The hook of a quilting machine runs along this beam, beneath the cloth. Datum is the beam's middle; x runs along it.

- Ends: 12 mm plugs, between end plates 2,720 mm apart.
- Front: two profile rails 80 mm above and below the middle, on pads 25.4 mm wide. Their M4 screws stand every 60 mm from x = -1,190 to +1,330.
- Underside: two M8 screws for a belt bracket at each of x = -1,212 and +1,212, 12 and 52 mm ahead of the centre line.
- Rear: a 25 mm cable grommet at x = 40, 22.5 mm below the middle.

The hook carriage weighs 6 kg. The whole beam is braked crosswise at up to 5.2 m/s² and may then bend by 0.1 mm at most, because the hook passes very close to a needle. Pads and rails add 16 kg. We build 200 a year.

A closed tube is stiff in both directions and needs only sawing and drilling. I take S235 tube, 203.2 mm high, 152.4 mm deep, with a 4.76 mm wall, cut to 2,696 mm so that the two plugs make up 2,720.

The height carries both rail pads on one face. The depth resists braking: I is 12.5 million mm⁴ that way. The tube weighs 68 kg; with pads and rails, 84 kg at 5.2 m/s² is 440 N spread along it, and the carriage adds 31 N in the middle. Together they bend it by about 0.05 mm.

The front has two rows of 43 holes on the rails' pattern, for the tap for the pads' threads to run out into. They are 6 mm, which leaves the M4 tap 1 mm all round; 4 mm holes would be no wider than the tap itself, which would catch on their edges wherever a pad has shifted in welding. Underneath are four 11 mm holes for M8 rivet nuts, since nobody can reach inside to hold a nut. The rear hole is 25 mm.

CAD program (FreeCAD, mm):

```python
"""Lower beam."""

import FreeCAD as App
import Part
from FreeCAD import Vector

Y = Vector(0, 1, 0)
Z = Vector(0, 0, 1)
SIDES = (-1, 1)
PLATE_6 = 6.35
RIVET_HOLE = {8: 11, 10: 13}
BELT_X = 1140
HOUSING_X = 1360
GUIDE_FACE = 2605
PAD_SEAT = 6.5
PLUG = 12
BEAM_TUBE, BEAM_FACE, BEAM_LENGTH = (152.4, 203.2, 4.76, 9.5), GUIDE_FACE + PAD_SEAT, 2 * (HOUSING_X - PLUG)
BEAM_Y = BEAM_FACE + BEAM_TUBE[0] / 2
UPPER_Z, LOWER_Z = 1062, 644
GUIDE_X = 70
GUIDE_Z = 80
GUIDE_SCREWS = [60 * k for k in range(-21, 22)]
HANGER_Y = BEAM_Y - 32
HANGER_HOLES = [(72, y) for y in (-20, 20)]
SENSOR_SCREW = 26
CHAIN_R = 55
CHAIN_HEIGHT = 25
CHAIN_FOOT = 8
CABLE_HOLE_X = 40
CABLE_HOLE_D = 25
HEAD_TOP = 1195
HOOK_TOP = 752
CHAIN_Z = {UPPER_Z: HEAD_TOP + PLATE_6 + CHAIN_FOOT + CHAIN_HEIGHT / 2 - CHAIN_R, LOWER_Z: HOOK_TOP - CHAIN_FOOT - CHAIN_HEIGHT / 2 - CHAIN_R}
CROSS_SENSOR_X, SENSOR_HOLE_X, SENSOR_HOLE_D = 1125, 1100, 9  # for a sensor on the upper beam only


def span(size, centre=0):
    return centre - size / 2, centre + size / 2


def drill(shape, d, mouths, way, depth):
    return shape.cut([Part.makeCylinder(d / 2, depth, Vector(*mouth), way) for mouth in mouths])


def rounded_bar(length, width, height, radius):
    """A bar along x with rounded long edges, centred on the origin."""
    bar = Part.makeBox(length, width, height, Vector(-length / 2, -width / 2, -height / 2))
    return bar.makeFillet(radius, [e for e in bar.Edges if e.BoundBox.XLength > length / 2])


def tube(section, length):
    """A rectangular tube along x, centred on the origin."""
    width, height, wall, radius = section
    outside = rounded_bar(length, width, height, radius)
    inside = rounded_bar(length, width - 2 * wall, height - 2 * wall, radius - wall)
    return outside.cut(inside)


level = LOWER_Z

depth, height, wall, _ = BEAM_TUBE
beam = tube(BEAM_TUBE, BEAM_LENGTH)
beam = drill(beam, 6, [(GUIDE_X + x, -depth / 2, z) for x in GUIDE_SCREWS for z in span(2 * GUIDE_Z)], Y, wall)  # hole pattern of the HGH15 rails, wide enough for the pads' M4 tap to run out
beam = drill(beam, CABLE_HOLE_D, [(CABLE_HOLE_X, depth / 2, CHAIN_Z[level] - CHAIN_R - level)], -Y, wall)  # cables to the chain
if level == UPPER_Z:
    beam = drill(beam, 4, [(CROSS_SENSOR_X + SENSOR_SCREW, -depth / 2, 0)], Y, wall)
    beam = drill(beam, SENSOR_HOLE_D, [(SENSOR_HOLE_X, -depth / 2, 0)], Y, wall)
else:
    beam = drill(beam, RIVET_HOLE[8], [(side * (BELT_X + x), HANGER_Y - BEAM_Y + y, -height / 2) for side in SIDES for x, y in HANGER_HOLES], Z, wall)

result = beam
Part.show(result)
```
